- Two lugs hold the base eye of a hydraulic cylinder that tilts a drill feed.
- Datum: the cylinder's pin axis. A flat steel wall, 8 mm thick, lies 75 mm from it.
- Pin: 40 mm, a close fit through both lugs. The eye between them is 45 mm wide.
- Behind the wall stand two webs, 65 to 77 mm ahead of the pin and 53 to 65 mm behind it.
- One lug also carries a 60 × 20 mm stop plate on its outer face, 21 to 41 mm from the pin toward the wall.
- Load: the 110 mm cylinder pushes 171 kN at 180 bar, half on each lug. The force runs 17 to 22° off the wall's direction.
- Wet, gritty and shaken. 80 a year.

Each lug takes 86 kN, nearly parallel to the wall and 75 mm away from it. Bending at the foot therefore rules the shape.

I make the foot 150 mm long. It lands on both webs, so the force does not bend the thin wall between them. With 20 mm of S355 the foot sees 82,000 × 75 / (20 × 150² / 6) = 82 MPa in bending, and about 90 MPa with the push toward the wall.

From there the flanks taper to an eye of 44 mm radius, which leaves 24 mm round the pin. The pin bears with 86,000 / (40 × 20) = 107 MPa. The tapered body is still broad enough for the stop plate.

The blank is cut by laser. Both lugs are welded on first, and the 40 mm hole is then drilled and reamed through the pair. That gives the close fit in line, whatever the welds have pulled.

CAD program (OpenSCAD, mm):

```openscad
// Tilt lug.

$fn = 192;

HOLDER_W = 260;
TILT_BASE_X = 205;
TILT_PIN = 40;
TILT_LUG_T = 20;

eps = 0.01;

function polar(radius, angle, centre = [0, 0]) =
    centre + radius * [cos(angle), sin(angle)];

// The foot and web, with one rounded corner at the foot.
module web(root, reach, r, lean = 0) {
    edge = 12;
    corner_r = 6;
    right = polar(r, -35, [lean, -reach]);
    left = polar(r, 170, [lean, -reach]);
    turn = atan2(root / 2 - right[0], -edge - right[1]);

    hull() {
        polygon([
            [-root / 2, 0],
            [-root / 2, -edge],
            left,
            right,
            [root / 2, 0]
        ]);
        translate([root / 2 - corner_r, -edge + corner_r * tan(turn / 2)])
            circle(corner_r);
    }
}

// A lug on a foot of length root, its pin at (lean, -reach).
module lug(root, reach, d, thickness, lean = 0) {
    r = d + 4;
    difference() {
        linear_extrude(thickness)
            union() {
                web(root, reach, r, lean);
                translate([lean, -reach])
                    circle(r);
            }
        translate([lean, -reach, -eps])
            cylinder(d = d, h = thickness + 2 * eps);
    }
}

lug(150, TILT_BASE_X - HOLDER_W / 2, TILT_PIN, TILT_LUG_T);
```
